A belt drive on the side of a robot's upper arm needs a cover that keeps fingers and dust out. Take x from the shoulder axis toward the elbow axis, y across it and z outward from the arm's flat joint face. That face has a curved outline from x 78 to 348 and y −56 to 102. Its M3 threads, 6.8 mm deep, are at (340, −20), (264, −46.5), (196, −12), (145, −4.5), (83, 44), (185, 97.5), (238, 85) and (310, 53.5). A Ø43.4 pulley at (292, 0) stands 21 mm above the face, and another at about (127, 38) stands 22 mm. The arm works through a hatch that leaves 40 mm above the face. The cover carries no drive load, only knocks and a leaning hand, in dry rooms. It should match the painted arm; 400 are needed a year.

Height decides this cover. The taller pulley reaches 22 mm; the inside is 23.2 mm high, and a 3.3 mm wall brings the outside to 26.5 mm. That leaves 1.2 mm over the pulley and 13.5 mm to the hatch.

It is sand cast in A356, because one pattern is cheap to spread over 400 a year and the metal takes the arm's paint. The joint face is then milled flat. The sides lean in from the rim to a smaller flat crown, which gives draft and leaves no edge to catch on the hatch.

The threads lie close to the rim, so each screw head sits in a Ø9 scallop cut down into the sloping side. Its floor is 6 mm above the joint face. The bosses inside widen toward the crown for draft; at that floor their radius is 7.6 mm, which leaves 3.1 mm of metal round each scallop. Tumbling breaks the scallops' cut edges before painting.

The model, in CadQuery:

```python
"""Near arm cover."""

import math
from itertools import accumulate
import cadquery as cq

CLEARANCE = {2: 2.4, 2.5: 2.9, 3: 3.4, 4: 4.5, 5: 5.5, 10: 11}
STOCK = 2
RIM_Y = 70
ARM_WIDTH = 193
COVER_WALL = 3.3
COVER_GRIP = 6
SCALLOP_D = 9
COVER_BOSS_R = 7.3
ARM_RIM = [(348, 3), (342, -25), (323, -47), (295, -56), (270, -54), (250, -44), (231, -32), (208, -21), (184, -13), (160, -10), (137, -9), (114, -6), (97, 2),
           (85, 22), (78, 46), (83, 65), (95, 77.5), (112, 87), (138, 97), (162, 102), (188, 102), (220, 96), (250, 85), (286, 70), (316, 55), (338, 34)]
ARM_CROWN = [(334, 3), (329, -18), (315, -34), (294, -42), (274, -41), (256, -33), (236, -20), (212, -7), (188, 2), (163, 8), (139, 10), (120, 10), (109, 15),
             (102, 29), (96, 46), (96, 59), (105, 68), (120, 75), (142, 84), (165, 88), (188, 88), (217, 82), (246, 71), (281, 56), (308, 43), (326, 27)]
ARM_SCREWS = [(340, -20), (264, -46.5), (196, -12), (145, -4.5), (83, 44), (185, 97.5), (238, 85), (310, 53.5)]
ARM_HEIGHT = ARM_WIDTH / 2 - RIM_Y
ARM_BULGE = (0.25, 0.95)


def inset(outline, distance):
    """The points of a smooth closed outline, moved inward."""
    points = [cq.Vector(*p) for p in outline]
    sense = math.copysign(1, sum(a.cross(b).z for a, b in zip(points, points[1:] + points[:1])))
    moved = []
    for a, p, b in zip(points[-1:] + points, points, points[1:] + points[:1]):
        before, after = p - a, b - p
        along = (before * (1 / before.Length**2) + after * (1 / after.Length**2)).normalized() * (sense * distance)
        moved.append((p.x - along.y, p.y + along.x))
    return moved


def blend(first, second, share):
    return [(a + (c - a) * share, b + (d - b) * share) for (a, b), (c, d) in zip(first, second)]


def sections(rings):
    """Wires for a loft: a closed spline through each ring of points, in arcs of six points that answer to each other."""
    count = len(rings[0])
    steps = [0, *accumulate(math.dist(a, b) for a, b in zip(rings[0], rings[0][1:] + rings[0][:1]))]
    joins = [*range(0, count - 1, 6), count]
    wires = []
    for ring in rings:
        points = [cq.Vector(*p) for p in ring]
        curve = cq.Edge.makeSpline(points, periodic=True, parameters=steps)._geomAdaptor()
        points.append(points[0])
        arcs = []
        for i, j in zip(joins, joins[1:]):
            a, b = steps[i], steps[j]
            arcs.append(
                cq.Edge.makeSpline(
                    points[i : j + 1],
                    tangents=[cq.Vector(curve.DN(u, 1)) * (b - a) for u in (a, b)],
                    parameters=[(u - a) / (b - a) for u in steps[i : j + 1]],
                    scale=False,
                )
            )
        wires.append(cq.Wire.assembleEdges(arcs))
    return wires


def pillow(wall=0):
    """A loft from the cover's rim to its crown, beginning under the joint face."""
    knee = blend(ARM_RIM, ARM_CROWN, ARM_BULGE[0])
    rim, knee, crown = inset(ARM_RIM, wall - 0.3), inset(knee, wall), inset(ARM_CROWN, wall / 3)
    low, rings = -STOCK - bool(wall), []
    for t in (k / 6 for k in range(7)):
        outline = blend(blend(rim, knee, t), blend(knee, crown, t), t)
        rise = 2 * t * (1 - t) * ARM_BULGE[1] + t * t
        z = low + rise * (ARM_HEIGHT - wall - low)
        rings.append([(x, y, z) for x, y in outline])
    return cq.Workplane(obj=cq.Solid.makeLoft(sections(rings)))


def cover_room():
    boss = cq.Solid.makeCone(COVER_BOSS_R, COVER_BOSS_R + 50 * math.tan(math.radians(2)), 50)
    bosses = (
        cq.Workplane("XY", origin=(0, 0, -2 * STOCK))
        .pushPoints(ARM_SCREWS)
        .eachpoint(lambda place: boss.moved(place))
    )
    return pillow(COVER_WALL).cut(bosses)


def make_near_arm_cover():
    below = cq.Workplane("XY").box(1000, 1000, 10).translate((0, 0, -5))
    screw_seats = (
        cq.Workplane("XY", origin=(0, 0, COVER_GRIP))
        .pushPoints(ARM_SCREWS)
        .circle(SCALLOP_D / 2)
        .extrude(30)
    )
    screw_holes = (
        cq.Workplane("XY", origin=(0, 0, -1))
        .pushPoints(ARM_SCREWS)
        .circle(CLEARANCE[3] / 2)
        .extrude(COVER_GRIP + 1.5)
    )
    return pillow().cut(cover_room()).cut(below).cut(screw_seats).cut(screw_holes)


result = make_near_arm_cover()
```
